Each flank of a small drone's body needs closing between two corner posts, and the closure must help to carry the landing leg that comes out through it. One design should serve both flanks. x runs forward from the middle, z up from the ground.

- Space between the corners: x ±106.1, from the floor's top at z 241 to the deck's top at z 332.5.
- Posts have M2.5 threads at x ±94, z 249 and 323.
- The leg's two brackets have M2.5 threads at x ±14, z 246, 263, 290, 319.5 and 326.
- Between them the leg leaves: a rib 12 mm wide above z 309, a 20 mm tube below that, clear of the panel's plane by z 263. The rib's top is under z 324.
- A push button with a 6.6 mm cap at x 61, z 289, and M2.5 screws 8 mm either side.
- A landing pushes the leg up with 850 N.
- Rain and sun; 100 a year.

A flat sheet is enough, because the load runs in its own plane. I laser-cut it from 1 mm 5052, which stands weather well, break the edges and paint it.

It measures 211.8 x 91.3 mm, so it drops between its neighbours with 0.2 mm at each end. If the panel took the whole 850 N, the ten screws in the leg's brackets would carry 85 N each and the four at the posts 213 N each. On a 2.5 mm screw in 1 mm sheet that is 85 MPa of bearing pressure.

The leg's opening is a closed keyhole: 13 mm wide for the rib and 21 mm for the tube, 0.5 mm clear on each side. Leaving it closed at top and bottom keeps the sheet in one piece round the leg. The button's hole is 7 mm. Nothing is bent or countersunk, so the same piece fits left and right.

CAD program (FreeCAD, mm):

```python
"""Side panel, drawn flat: x is the brief's x, y is the brief's z, and the thickness runs along z from 0."""

import math
import FreeCAD as App
import Part
from FreeCAD import Vector

SHEET = 1.0  # the panel's thickness
FLOOR_T = 1.0
FLOOR_Z = 240
BAY_Z = FLOOR_Z + FLOOR_T
DECK_TOP = 332.5
HALF_W = 123
CORNER_U = 162
ROOT2 = math.sqrt(2)
SIDE_X = CORNER_U * ROOT2 - HALF_W
PANEL_SCREW_X = 94
PANEL_SCREW_Z = (249, 323)
LEG_SLOT = (13, 324.5, 21, 309, 263)  # neck width, top; body width, shoulder, bottom
SWITCH_AT = (61, 289)  # the push button's middle: x, z
SWITCH_PITCH = 16
SWITCH_HOLE = 7
KNUCKLE_W = 22
LEG_CHEEK_T = 6
LEG_CHEEK_X = (KNUCKLE_W + LEG_CHEEK_T) / 2
LEG_SCREW_Z = (246, 263, 290, 319.5, 326)
CLEAR = {2: 2.4, 2.2: 2.5, 2.5: 2.9, 2.9: 3.3, 3: 3.4, 4: 4.5}
BOTH = (1, -1)


def rounded(corners):
    """A face through corners (x, y, radius)."""
    points = [Vector(x, y, 0) for x, y, r in corners]
    arcs = []
    for i, (x, y, r) in enumerate(corners):
        p = points[i]
        before = (points[i - 1] - p).normalize()
        after = (points[(i + 1) % len(points)] - p).normalize()
        half = before.getAngle(after) / 2
        setback = r / math.tan(half)
        middle = p + (before + after).normalize() * (r / math.sin(half) - r)
        arcs.append((p + before * setback, middle, p + after * setback))
    edges = []
    for i, arc in enumerate(arcs):
        edges.append(Part.LineSegment(arcs[i - 1][2], arc[0]).toShape())
        edges.append(Part.Arc(*arc).toShape())
    return Part.Face(Part.Wire(edges))


def holes(points, d):
    return [Part.makeCylinder(d / 2, SHEET + 2, Vector(x, y, -1)) for x, y in points]


PANEL_SCREWS = [(s * x, z) for x, heights in ((PANEL_SCREW_X, PANEL_SCREW_Z), (LEG_CHEEK_X, LEG_SCREW_Z)) for s in BOTH for z in heights]

neck, top, wide, shoulder, bottom = LEG_SLOT
slot = [(neck / 2, top, 1), (neck / 2, shoulder + 3, 1), (wide / 2, shoulder, 1), (wide / 2, bottom, 4)]

right = SIDE_X - 0.2
low, high = BAY_Z + 0.1, DECK_TOP - 0.1
panel = rounded([(-right, low, 1), (right, low, 1), (right, high, 1), (-right, high, 1)]).extrude(Vector(0, 0, SHEET))

leg_slot = rounded(slot + [(-x, z, r) for x, z, r in slot[::-1]])
leg_slot.translate(Vector(0, 0, -1))
cuts = [leg_slot.extrude(Vector(0, 0, SHEET + 2))]
cuts += holes(PANEL_SCREWS, CLEAR[2.5])
cuts += holes([SWITCH_AT], SWITCH_HOLE)
cuts += holes([(SWITCH_AT[0] + s * SWITCH_PITCH / 2, SWITCH_AT[1]) for s in BOTH], CLEAR[2.5])

result = panel.cut(cuts)
Part.show(result)
```
